The camera unit on a robot arm has a plastic case in three layers. This is the middle one, a coloured band between the rear shell and the front cap.

- Outline of shell and cap: two circles, radius 51.5 and 39 mm, 99 mm apart, joined by tangents.
- The shell's rim is the datum. The cap's rim lies 18 mm above it.
- The cap has a lip, 2.5 mm long and set in 2.7 mm from the outline, that should centre the band.
- A metal plate inside, set in 2.8 mm, reaches 2 mm above the datum.
- A round socket, 11 mm across, sticks out radially from the large end, 9 mm above the datum and 98° from the direction of the small end. It is fitted after the band.
- Screws elsewhere hold the shell to the metal plate, and pull the cap down on two metal posts on that plate, which stop its rim at those 18 mm; none is available here.
- Splashes and knocks. 200 a year, painted.

With no screws of its own, the band is simply trapped: 18 mm high, held between the two rims and centred by the cap's lip. That lets it be a plain loop of constant section, which also makes it easy to paint separately.

The posts stop the cap at the same 18 mm, so nothing is sure to squeeze the band: printed 0.2 mm low, it would be loose by that much, and bare rims would let splashes in. I therefore bed both rims on non-setting sealant, which also takes up the play. A band that comes out higher than 18 mm is rubbed down before it is painted.

I print it in PA12 powder. At 200 a year a mould some 190 mm long is hard to justify.

The inside is set in 2.5 mm from the outline, which leaves 0.2 mm to the cap's lip and 0.3 mm to the metal plate. Lengthwise the lip has 0.4 mm of play, and printed PA12 can be out by 0.3%, some 0.55 mm here, so I try each band on its cap before painting and file the lip where it binds. The outside stands 0.5 mm proud of shell and cap, so a small mismatch between printed parts reads as a step and not as a fault. That makes the wall 3 mm. Both outer edges have a 0.5 mm chamfer.

One 11.6 mm hole lets the socket through with 0.3 mm all round. Left open, that gap would let splashes in, so it is filled with the same sealant when the socket goes in. The sealant is left undrawn, on the two rims and round the socket alike.

CAD program (build123d, mm):

```python
"""Head ring. It is held between shell and cap, whose lip centres it. The shell's rim, the brief's datum, is at z = 14.
Non-setting sealant, left undrawn, beds both rims and fills the gap round the socket."""

import math
from build123d import *

COVER_WALL = 2.5
LEAD_IN = 0.5
HEAD_R = 51.5
BULGE_R = 39
BULGE_X = 99
HEAD_RING_Z = 14
HEAD_CAP_Z = 32
CUP_D = 80
TOOL_SOCKET_ANGLE = 262
TOOL_SOCKET_Z = 23
TOOL_SOCKET_D = 11
CENTRE = [(0, 0)]


def polar(radius, angle):
    return radius * math.cos(math.radians(angle)), radius * math.sin(math.radians(angle))


def radial(radius, angle, z):
    """The plane that touches a cylinder about z; its normal points outward."""
    return Plane((*polar(radius, angle), z), x_dir=(0, 0, 1), z_dir=(*polar(1, angle), 0))


def holes(plane, points, diameter, depth):
    """Drills the piece in hand from the plane, against its normal; a negative depth drills along it."""
    with Locations(plane.offset(-depth / 2)), Locations(*points):
        Cylinder(diameter / 2, abs(depth), rotation=(0, 0, 17), mode=Mode.SUBTRACT)


def pear(big, small, apart):
    """Two circles of these radii along x, joined by their tangents."""
    lean = math.degrees(math.acos((big - small) / apart))
    a, c = Vector(polar(big, lean)), Vector(polar(small, lean)) + Vector(apart, 0)
    with BuildSketch(mode=Mode.PRIVATE) as outline:
        with BuildLine():
            ThreePointArc(a, (-big, 0), (a.X, -a.Y))
            Line((a.X, -a.Y), (c.X, -c.Y))
            ThreePointArc((c.X, -c.Y), (apart + small, 0), c)
            Line(c, a)
        make_face()
    return outline.face()


def head_outline(z, inward=0):
    return Pos(0, 0, z) * pear(HEAD_R - inward, BULGE_R - inward, BULGE_X)


TOOL_SOCKET_FACE = radial(CUP_D / 2 - 1, TOOL_SOCKET_ANGLE, TOOL_SOCKET_Z)

with BuildPart() as ring:
    extrude(head_outline(HEAD_RING_Z, -0.5), HEAD_CAP_Z - HEAD_RING_Z)
    chamfer(ring.edges().group_by(Axis.Z)[0] + ring.edges().group_by(Axis.Z)[-1], LEAD_IN)
    extrude(head_outline(HEAD_RING_Z, COVER_WALL), HEAD_CAP_Z - HEAD_RING_Z, mode=Mode.SUBTRACT)
    holes(TOOL_SOCKET_FACE, CENTRE, TOOL_SOCKET_D + 0.6, -20)

result = ring.part
```
